When the operator tightens a clamp knob on our vacuum chamber, the knob would rub on the lid's fork. Both are 304 stainless steel and run dry. This part goes between them, turns with the knob and must stay on it when the knob is unscrewed.

Take the bolt's axis and the knob's lower face as datum. The knob has a 12 mm bore, 10.3 mm deep, in a flat face 25 mm across. An M8 bolt passes through the middle. Below lies the fork, 28 mm wide, with a 10 mm slot that is open to the front so that the bolt can swing out. The lid's edge is 15 mm behind the axis.

The clamping force is estimated at 1 kN. The chamber wall nearby reaches 150 °C. There are two per machine, 80 a year.

Stainless steel turned under load on stainless steel tends to seize, so the rubbing face is phosphor bronze, turned and drilled from bar.

The flange is 22 mm across. It bridges the 10 mm slot with 6 mm on each side and stays 4 mm clear of the lid's edge. About 240 mm² bears on the fork: 1000 N / 240 mm² = 4 MPa, which is light for bronze. The flange is 2.5 mm thick.

A sleeve keeps the ring on the knob. It is 12.04 mm across, 0.04 mm over the knob's bore, and is pressed in. At 10 mm it is 0.3 mm shorter than the bore, so the flange meets the knob's face and passes the load straight through. Its end has a 0.4 mm chamfer to start the press fit. The 8.5 mm hole clears the M8 thread, so only the knob engages the bolt.

The part in build123d (millimetres):

```python
"""Thrust ring. Its flange bears on the lid's fork; its sleeve is pressed into the knob."""

from build123d import *

Z = Vector(0, 0, 1)
KNOB_NECK = 22
THRUST_T = 2.5
THRUST_SEAT = 12
THRUST_L = 10
THRUST_BORE = 8.5


def lead_in(piece, size, *rims):
    """Chamfers round edges about the z axis, each given as (diameter, z)."""
    circles = piece.edges().filter_by(GeomType.CIRCLE)
    chamfer([edge for d, z in rims for edge in circles if abs(2 * edge.radius - d) + (edge.arc_center - Z * z).length < 0.01], size)


def turned(*profile, mode=Mode.ADD):
    """A profile of (diameter, z) revolved about z."""
    with BuildSketch(Plane.XZ) as section:
        Polygon(*[(d / 2, z) for d, z in profile], align=None)
    revolve(section.sketch, Axis.Z, mode=mode)


def stepped(z, *steps, mode=Mode.ADD):
    """Round steps on the z axis from z on, each (diameter, the z where it ends)."""
    profile = [(0, z)]
    for d, end in steps:
        profile += [(d, profile[-1][1]), (d, end)]
    turned(*profile, (0, steps[-1][1]), mode=mode)


sleeve = THRUST_SEAT + 0.04
with BuildPart() as ring:
    stepped(-THRUST_T, (KNOB_NECK, 0), (sleeve, THRUST_L))
    Hole(THRUST_BORE / 2)
    lead_in(ring, 0.4, (sleeve, THRUST_L), (KNOB_NECK, 0))

result = ring.part
```
